Job: the hinge bracket between an operator's screen and the arm that carries it. The screen must stay wherever it is turned. Datum: the screen's back, and the middle height of the hinge.

- Screen: about 2 kg, pushed down at times with 50 N. Its back has two M5 threads at z = ±34.
- Hinge axis: vertical, 79 from the screen's back.
- Arm end: a sleeve 95 high, with a 1.6 friction washer above and below. An M8 screw runs through all of it and is tightened until the hinge holds by friction.
- The arm is two square tubes, 22 wide, one above the other at z = ±34.5. They swing between the bracket's legs, and meet the screen's edge before they come within 35 of the bracket's back.
- Indoors, touched by hands. 300 a year.

Friction comes from squeezing the sleeve, so the bracket must give a little when the M8 screw is tightened. A U of folded sheet does that.

It is 4 mm S235, 30 wide, laser-cut and bent twice. Between the legs there are 98.2, which is the sleeve's 95 plus two 1.6 washers. The pivot holes are 8.3 and are drilled in line after folding, because bends aren't exact enough to align them over that distance.

The legs reach 15 past the axis, with their corners rounded to 8 for the hands. If one leg carried the screen and the push alone, 70 N at 75 from the bend would give 70 x 75 / (30 x 4² / 6) = 66 MPa, well within the steel.

The two M5 screws in the back are countersunk on the inside, so no heads stand up where hands reach. The arm's tubes don't need this: they would clear a button head, 2.75 high, by over 30.

CAD program (CadQuery, mm):

```python
"""Screen yoke."""

import cadquery as cq

CLEAR = {2.5: 2.9, 3: 3.4, 4: 4.5, 5: 5.5, 6: 6.6, 8: 9}
COUNTERSINK = {3: 6.8, 4: 9.1, 5: 11.3}
ARM_HALF = 47.5
ARM_WASHER = 1.6
YOKE_T = 4
YOKE_W = 30
YOKE_SCREW_Z = (-34, 34)
YOKE_Z = ARM_HALF + ARM_WASHER
SCREEN_YOKE_REACH = 79

pivot = SCREEN_YOKE_REACH

reach, z = pivot + YOKE_W / 2, YOKE_Z + YOKE_T
inside = (
    cq.Workplane("XY")
    .box(reach, 2 * YOKE_W, 2 * YOKE_Z, centered=(False, True, True))
    .edges("|Y and <X")
    .fillet(YOKE_T)
    .translate((YOKE_T, 0, 0))
)
part = (
    cq.Workplane("XY")
    .box(reach, YOKE_W, 2 * z, centered=(False, True, True))
    .edges("|Y and <X")
    .fillet(2 * YOKE_T)
    .cut(inside)
    .edges("|Z and >X")
    .fillet(8)
)

part = (
    part.copyWorkplane(cq.Workplane("YZ", origin=(YOKE_T, 0, 0)))
    .pushPoints([(0, screw_z) for screw_z in YOKE_SCREW_Z])
    .cskHole(CLEAR[5], COUNTERSINK[5], 90)
)
part = (
    part.copyWorkplane(cq.Workplane("XY", origin=(0, 0, z)))
    .pushPoints([(pivot, 0)])
    .hole(8.3)
)

result = part
```
